Design the front of a mower's camera pod. x runs forward from the drive axle, z up from the ground.

Two cameras look ahead, 29.5 mm each side of the middle at z 208, with barrels 14 mm across that end at x 94.6; a lamp sits between them. A clear window, 96 x 23.6 mm, goes in front with its back at x 95 and its lower edge at z 196; under the lamp that edge has a notch 2.4 mm high, 38 wide at its foot and 28 at its top. The bar that carries the cameras rests at x 84 and has holes 15 mm each side for 2.9 mm thread-forming screws, whose tips reach x 91.5. Behind, a foam gasket 94 x 28 mm outside presses forward at x 92.5.

Above is a cap whose brim has its underside at z 229.5 at x 55, falling to 226 at x 120. Its cheeks' front edges run from x 55, z 195 to x 88, z 233. Below, the surface of the body's top panel lies at z 204 at x 70 and 183 at x 124 along the middle, and 3 mm lower 60 mm to each side. From x 58 to 98 the panel has an opening 106 mm wide.

Rain, low sun and hosing, IP45. 40,000 a year.

Rain on the window blinds the cameras, so the face leans forward: about x 105 at its foot and 120 under the brim. The window stays upright for a square view and ends up sunk about 10 mm at its lower edge and 20 at its upper one, under a brow.

Its seat leaves 0.2 mm round the window, and 0.6 above it for the vestige of its gate, with a 2.5 mm floor that is flat behind for the gasket. The floor has two 15 mm holes for the barrels and a 9 mm one for the lamp.

Two bosses end at x 84 and take the bar's screws, so cameras and window refer to one piece. The outer walls are 2.5 mm measured level, which is 2.3 through the leaning front. Those round the recess are 2, but 4.5 at the sill that fills the window's notch, where the moulding may sink a little. At the cheeks about 0.2 mm is left for adhesive to the cap.

It is black ASA, which lasts in the sun without paint. The mould opens along x, so seat, holes and bosses all draw without slides.

The part in CadQuery (millimetres):

```python
"""Pod face."""

import math
import cadquery as cq

WALL = 2.5                       # mouldings
RIB_COVE = 0.8
SIDES = (-1, 1)                  # right, left
CROWN = [(-385, 222), (-358, 233), (-325, 242), (-280, 248), (-215, 250), (-136, 248), (-56, 239.5), (13, 224), (70, 204.5), (124, 183), (150, 172)]
CAMBER = 1200
SMALL = 2.9
POD_TILT = 3.3
POD_BRIM_Z = 234.5
POD_FOOT = [(55, 64, 2), (95, 62.5, 19), (104, 0, 170)]
POD_FOOT_Z = 186
POD_CHEEK = [(55, 195), (88, 233)]                                      # the cheek's slanted front edge (x, z)
LENS_Y = 29.5
LENS_Z = 208
WINDOW_X, WINDOW_SIZE = 95, (96, 24)
WINDOW_COVE, WINDOW_PLAY = 0.6, 0.2                                     # the corner of its seat, and the gap round it
WINDOW_SILL = (19, 14, 2.4)
CAMERA_BOSS_X = 84
CAMERA_SCREW_Y = 15


def slope(degrees):
    return math.tan(math.radians(degrees))


def closed(half):
    """A whole outline from its left half, which runs from tail to nose."""
    return [(p[0], -p[1], *p[2:]) for p in half if p[1]] + half[::-1]


def rect(x0, x1, y0, y1):
    return [(x0, y0), (x1, y0), (x1, y1), (x0, y1)]


def outline(corners, radius=0.0, grow=0.0, z=0.0):
    """An anticlockwise polygon with round corners, grown all round; a corner may bring its own radius."""
    points, bends = [cq.Vector(c[0], c[1], z) for c in corners], []
    for k, p in enumerate(points):
        a, b = (p - points[k - 1]).normalized(), (points[(k + 1) % len(points)] - p).normalized()
        turn = math.atan2(a.cross(b).z, a.dot(b))
        out = cq.Vector(a.y + b.y, -a.x - b.x, 0).normalized()
        p = p + out * (grow / math.cos(turn / 2))
        r = corners[k][2] if len(corners[k]) > 2 else radius
        r = r and max(r + grow * math.copysign(1, turn), 0.3)
        leg = r * abs(math.tan(turn / 2))
        bends.append((p - a * leg, p - out * math.copysign(r / math.cos(turn / 2) - r, turn), p + b * leg))
    edges = []
    for k, (start, middle, end) in enumerate(bends):
        edges.append(cq.Edge.makeLine(bends[k - 1][2], start))
        if (end - start).Length > 1e-6:
            edges.append(cq.Edge.makeThreePointArc(start, middle, end))
    return cq.Wire.assembleEdges(edges)


ACROSS = cq.Plane.named("YZ")    # sketches in (y, z), raised along x


def pad(corners, radius, x0, x1, draft, grow=0.0):
    """A drafted block: the outline lies at x0 and narrows toward x1."""
    ends = (grow, x0), (grow - abs(x1 - x0) * slope(draft), x1)
    return cq.Solid.makeLoft([outline(corners, radius, g, x).moved(ACROSS.location) for g, x in ends], True)


def peg(at, d, x0, x1, draft=1.0):
    """A drafted round boss or core pin: d across at x0, narrowing toward x1."""
    length = abs(x1 - x0)
    return cq.Solid.makeCone(d / 2, d / 2 - length * slope(draft), length,
                             cq.Vector(x0, *at), cq.Vector(math.copysign(1, x1 - x0), 0, 0))


def fair(rows, steps=24):
    """Close points on a smooth curve through the rows."""
    n = len(rows)
    spans = [(a, b, math.dist(a, b)) for a, b in zip(rows, rows[1:])]
    rates = [[(v - u) / h for u, v in zip(a, b)] for a, b, h in spans]
    ways = [rates[min(k, len(rates) - 1)] for k in range(n)]
    for _ in range(25):
        for k in range(1, n - 1):
            g, h = spans[k - 1][2], spans[k][2]
            ways[k] = [(h * (3 * p - u) + g * (3 * q - v)) / (2 * (g + h)) for p, q, u, v in zip(rates[k - 1], rates[k], ways[k - 1], ways[k + 1])]
    return [[(1 + 2 * t) * (1 - t) ** 2 * u + t * (1 - t) ** 2 * h * p + t * t * (3 - 2 * t) * v + t * t * (t - 1) * h * q for u, v, p, q in zip(a, b, ways[k], ways[k + 1])]
            for k, (a, b, h) in enumerate(spans) for t in (i / steps for i in range(steps))] + [list(spans[-1][1])]


CROWN_POINTS = fair(CROWN, steps=60)


def top(x, y=0.0):
    """Height of the top panel's surface."""
    (x0, z0), (x1, z1) = next((a, b) for a, b in zip(CROWN_POINTS, CROWN_POINTS[1:]) if b[0] >= x)
    return z0 + (z1 - z0) * (x - x0) / (x1 - x0) - y * y / CAMBER


def layer(upper, lower=-140):
    """What lies under the top panel's surface, raised by the upper height; the lower one sets how deep its ends reach."""
    xs = [CROWN[0][0] + 1 + k * (CROWN[-1][0] - CROWN[0][0] - 2) / 19 for k in range(20)]
    drop = cq.Vector(0, 0, lower - upper)
    sections = []
    for y in (-125, 0, 125):
        points = [cq.Vector(x, y, top(x, y) + upper) for x in xs]
        tail, nose = points[0], points[-1]
        sections.append(cq.Wire.assembleEdges([
            cq.Edge.makeSpline(points, parameters=xs),
            cq.Edge.makeLine(nose, nose + drop),
            cq.Edge.makeLine(nose + drop, tail + drop),
            cq.Edge.makeLine(tail + drop, tail),
        ]))
    return cq.Solid.makeLoft(sections)


def pod_front(gap):
    """What the black face takes up: ahead of the cheeks and under the brim."""
    (x0, z0), (x1, z1) = POD_CHEEK
    tail, low, nose = x0 + gap - 13, z0 - 15, 140
    brim, fall = POD_BRIM_Z - 1.8 - gap / 3, slope(POD_TILT)
    lean = (x1 + gap - tail) / (z1 - low)
    x = (tail + (brim - low) * lean) / (1 + fall * lean)                # where the cheek meets the brim
    return (
        cq.Workplane("XZ")
        .polyline([(tail, low), (nose, low), (nose, brim - fall * nose), (x, brim - fall * x)])
        .close()
        .extrude(80, both=True)
    )


def pod_mask(wall):
    brim = closed([(55, 66.2, 2), (112, 65, 19), (123, 0, 150)])
    plane = cq.Plane((0, 0, POD_BRIM_Z), (1, 0, -slope(POD_TILT)), (slope(POD_TILT), 0, 1))
    return cq.Solid.makeLoft([outline(closed(POD_FOOT), 0, -wall, POD_FOOT_Z), outline(brim, 0, -wall, -1).moved(plane.location)], True)


def window_outline(z=0.0):
    """The window, with the notch for the sill under the lamp."""
    (w, h), (foot, crest, high) = WINDOW_SIZE, WINDOW_SILL
    low = z - h / 2
    return [(-w / 2, low), (-foot, low, 3), (-crest, low + high, 3), (crest, low + high, 3), (foot, low, 3), (w / 2, low), (w / 2, low + h), (-w / 2, low + h)]


def pod_recess(grow, x):
    w, h = WINDOW_SIZE
    return pad(rect(-w / 2, w / 2, LENS_Z - h / 2, LENS_Z + h / 2), 6, x, 126, -2, grow)


def make_pod_face():
    # the wall, and the block behind the window
    face = cq.Workplane(obj=pod_mask(0)).cut(cq.Workplane(obj=pod_mask(WALL))).cut(cq.Workplane(obj=layer(0.1)))
    face = face.union(cq.Workplane(obj=pod_recess(2.2, WINDOW_X - WALL)).intersect(cq.Workplane(obj=pod_mask(1.2))))

    # the inside corner where the block meets the wall
    face = face.edges(cq.selectors.BoxSelector((93, -53, 193), (120, 53, 224.5), boundingbox=True)).fillet(RIB_COVE)
    face = face.intersect(pod_front(0.3))

    # camera screw bosses
    for s in SIDES:
        face = face.union(cq.Workplane(obj=peg((s * CAMERA_SCREW_Y, LENS_Z), 2 * SMALL, CAMERA_BOSS_X, WINDOW_X - 1, -0.5)))

    # the window's seat
    seat = cq.Workplane(obj=pad(window_outline(LENS_Z), 6, WINDOW_X, 126, -2, WINDOW_PLAY))
    face = face.cut(seat.faces("<X").edges().fillet(WINDOW_COVE))

    # pilot holes
    pilots = (
        cq.Workplane("YZ", origin=(CAMERA_BOSS_X - 1, 0, 0))
        .pushPoints([(s * CAMERA_SCREW_Y, LENS_Z) for s in SIDES])
        .circle(round(0.8 * SMALL, 1) / 2)
        .extrude(10.5)
    )
    face = face.cut(pilots)

    # lens and camera openings
    for y, d in ((-LENS_Y, 15), (LENS_Y, 15), (0, 9)):
        face = face.cut(cq.Workplane(obj=peg((y, LENS_Z), d, WINDOW_X + 1, WINDOW_X - 4)))
    return face


result = make_pod_face()
```
